Each of a dryer's two desiccant towers stands on four legs. Beneath one tower lies an air heater. Design the leg.

- Datum: the machine's floor, and the tower's upright axis.
- Leg axes: 195 mm to each side of the tower's axis and 330 mm before and behind it.
- Below: a steel foot plate, its top 6 mm above the floor. An M12 bolt, 50 mm outward from the leg's axis, must take a socket.
- Above: the tower's flat steel base, its underside 455 mm above the floor.
- Between that tower's left and right legs runs the heater's jacket, 316 mm across and centred. It must not touch them.
- Load: a filled tower is estimated at 335 kg. On an uneven floor two legs may carry it all.
- The base can reach 270 °C.
- Quantity: 200 a year.

The leg fills the height between foot plate and base: 455 − 6 = 449 mm. Both neighbours are flat steel plates, so a square-cut length of S235 tube can be welded straight to them. Sawing is the only shaping it needs, which suits 200 a year.

The section is 51 mm square with a 5 mm wall. Its width is held in by two neighbours:

- The legs' inner faces are 390 − 51 = 339 mm apart, which leaves 11.5 mm on each side of the heater's jacket.
- The foot bolt's centre is 50 − 25.5 = 24.5 mm from the leg's face, enough for a socket on an M12 head.

Strength does not decide the wall. With the tower on two legs, each carries 335 × 9.81 ÷ 2 = 1,640 N on about 856 mm², or 2 MPa. A leg under nine times as long as it is wide will not buckle at that stress.

The part in FreeCAD (millimetres):

```python
"""Tower leg, centred on its own axis. It stands on z = 0, the foot plate's top, 6 mm above the machine's floor.

FLOOR_Z and TOWER_BASE_Z are heights above the ground under the machine.
"""

import FreeCAD as App
import Part
from FreeCAD import Vector

TUBE_R = 10
TUBE_WALL = 5
FLOOR_Z = 195
TOWER_BASE_Z = 650
LEG = 51
LEG_FOOT_T = 6
w = LEG
h = LEG
z0 = 0
z1 = TOWER_BASE_Z - FLOOR_Z - LEG_FOOT_T
wall = TUBE_WALL
r = TUBE_R


def rounded_box(w, h, r):
    """Box from z0 to z1, centred on the Z axis, with rounded upright edges."""
    box = Part.makeBox(w, h, z1 - z0, Vector(-w / 2, -h / 2, z0))
    upright = [e for e in box.Edges if e.BoundBox.ZLength > (z1 - z0) / 2]
    return box.makeFillet(r, upright)


tube = rounded_box(w, h, r).cut(rounded_box(w - 2 * wall, h - 2 * wall, r - wall))

result = tube
Part.show(result)
```
